We need the hook that carries a turning clothes hanger on a 25 mm round rail. The rail should bear on the swivel axis.

The lower end presses by hand tool into the hanger's hub and must stay there. Measured down from the hub's top, the bore is 8.6 mm across at the mouth and 8.34 mm at 15 mm. Five springy fingers then narrow it to 6.6 mm at 23 mm, where they end. The space below is open to 30 mm. The hub must turn freely, with 0.2 to 0.5 mm of play on the diameter, and the hook must not drop through.

Loads: 30 N for a minute, with no yield at 45 N; 10 to 15 N overnight; and tilting at the hub's top: 0.67 Nm from uneven washing, 1.26 Nm from a tug. It lives in sun and water, and cost matters. 300,000 a year.

PP suits the wet, the price and the snap. Plain PP turns brittle in the sun, so the grade must hold a UV stabiliser. The rod is 8 mm thick, and its bow has a 23.5 mm centre-line radius, centred on the axis. At 45 N the moment is 1,060 Nmm. On 50 mm³ that gives 21 MPa, or about 26 with curvature, under a yield near 30. The throat is 25.8 mm, and the tip turns outward to lead the rail in.

The shank follows the bore with 0.4 mm of play. A head 8.1 mm across passes the sleeve, spreads the fingers with a 25° cone and catches them on its square back. A 9.5 mm foot stops the hook from dropping in.

It is injection moulded, parted in its own plane. A solid 8 mm rod cools slowly, so a slide cores the shank to 8 mm above the hub. Beyond that a 1.1 mm flute, 3.8 mm deep, follows the bow's neutral axis. The stem sees about 14 MPa from washing and 26 from the tug.

The model, in OpenSCAD:

```openscad
// Hook. Lies in the XY plane, with the stem along +Y and the mouth toward -X.

$fn = 96;

DRAFT = 1;
SLEEVE_L = 15;
MOUTH_D = 8.6;
FINGER_L = 8;
BORE_D = 6.6;
HOOK_D = 8;
BOW_R = 23.5;
BOW_AT = 61.5;
NECK_R = 14;
NECK_TURN = 54;
TIP_IN = 0;
TIP_R = 22;
TIP_TURN = 25;
FOOT_D = 9.5;
FOOT_H = 6;
FOOT_LAND = 1;
CORE_D = 3.8;
CORE_TO = 8;
FLUTE_FROM = 10;
FLUTE_W = 1.1;
FLUTE_R = 0.5;
FLUTE_DEPTH = 3.8;
PLAY = 0.4;  // of the swivel, on the diameter and endwise
HEAD_D = 8.1;
HEAD_LAND = 1;
HEAD_L = 3.5;
LEAD_IN = 25;
eps = 0.01;

function slope(angle) = tan(angle);

function polar(center, radius, angle) = center + radius * [cos(angle), sin(angle)];

SWIVEL_L = SLEEVE_L + FINGER_L;
SLEEVE_END_D = MOUTH_D - 2 * SLEEVE_L * slope(DRAFT / 2);

// Section of a drafted hollow, widening downward from its rounded top.
module drafted(top, width, depth, draft, r) {
    w = width / 2;
    low = w + depth * slope(draft);
    offset(r = r) offset(delta = -r)
        polygon([[-w, top], [-low, top - depth], [low, top - depth], [w, top]]);
}

module right_half() {
    intersection() {
        children();
        translate([0, -50]) square(100);
    }
}

// The hollow that leaves head, journal and foot a closed round section.
module hook_core() {
    length = HEAD_L + SWIVEL_L + CORE_TO;
    // runs out below the head by CORE_D
    rotate([-90, 0, 0]) rotate_extrude() right_half()
        drafted(CORE_TO, CORE_D - 2 * length * slope(DRAFT / 2),
                length + CORE_D, DRAFT / 2, CORE_D / 4);
}

s = sin(NECK_TURN);
c = cos(NECK_TURN);
bow_start = [BOW_R * c, BOW_AT - BOW_R * s];
stem_top = bow_start[1] - (bow_start[0] - NECK_R * (1 - c)) / slope(NECK_TURN) - NECK_R * s;
neck_center = [NECK_R, stem_top];
bow_center = [0, BOW_AT];
bow_end = 180 + TIP_IN;
tip_center = polar(bow_center, BOW_R + TIP_R, bow_end);
tip_end = polar(tip_center, TIP_R, TIP_IN - TIP_TURN);
tip_angle = TIP_IN - TIP_TURN - 90;

module straight(from, to) {
    run = to - from;
    translate(to) rotate(atan2(run[1], run[0]) - 90)
        rotate([90, 0, 0]) linear_extrude(norm(run)) children();
}

// An arc that laps into its neighbours by eps at both ends.
module bend(center, radius, from, turn) {
    lap = eps / radius * 180 / PI;
    translate(center) rotate(from - lap)
        rotate_extrude(angle = turn + 2 * lap) translate([radius, 0]) children();
}

// Sweeps a section along the centre line, from the given height on the stem to the tip.
module hook_path(start) {
    straight([0, start], [0, stem_top]) children();
    bend(neck_center, NECK_R, 180 - NECK_TURN, NECK_TURN) children();
    straight(polar(neck_center, NECK_R, 180 - NECK_TURN), bow_start) children();
    bend(bow_center, BOW_R, -NECK_TURN, bow_end + NECK_TURN) children();
    bend(tip_center, TIP_R, TIP_IN - TIP_TURN, TIP_TURN) children();
}

module hook() {
    hook_path(FOOT_H - eps) circle(d = HOOK_D);
}

module blunt_tip() {
    translate(tip_end) rotate(tip_angle) rotate([0, 90, 0])
        rotate_extrude() intersection() {
            circle(d = HOOK_D);
            square(HOOK_D);
        }
}

// flared foot; below it the journal and the barbed head
head = -SWIVEL_L;
nose = HEAD_D / 2 - (HEAD_L - HEAD_LAND) * slope(LEAD_IN);

module foot() {
    rotate([-90, 0, 0]) rotate_extrude() polygon([
        [0, FOOT_H], [0, head - HEAD_L], [nose, head - HEAD_L],
        [HEAD_D / 2, head - HEAD_LAND], [HEAD_D / 2, head],
        [(BORE_D - PLAY) / 2, head], [(SLEEVE_END_D - PLAY) / 2, -SLEEVE_L],
        [(MOUTH_D - PLAY) / 2, PLAY], [FOOT_D / 2, PLAY],
        [FOOT_D / 2, PLAY + FOOT_LAND], [HOOK_D / 2, FOOT_H],
    ]);
}

// on the far side, along the bow's neutral axis
flute_z = FLUTE_DEPTH - HOOK_D / 2;

module flute_section() {
    drafted(flute_z, FLUTE_W, HOOK_D, DRAFT, FLUTE_R);
}

module flute() {
    hook_path(FLUTE_FROM) flute_section();
    // round ends
    translate([0, FLUTE_FROM]) rotate_extrude() right_half() flute_section();
    translate(tip_end) rotate(tip_angle) rotate_extrude() right_half() flute_section();
}

difference() {
    union() {
        hook();
        blunt_tip();
        foot();
    }
    hook_core();
    flute();
}
```
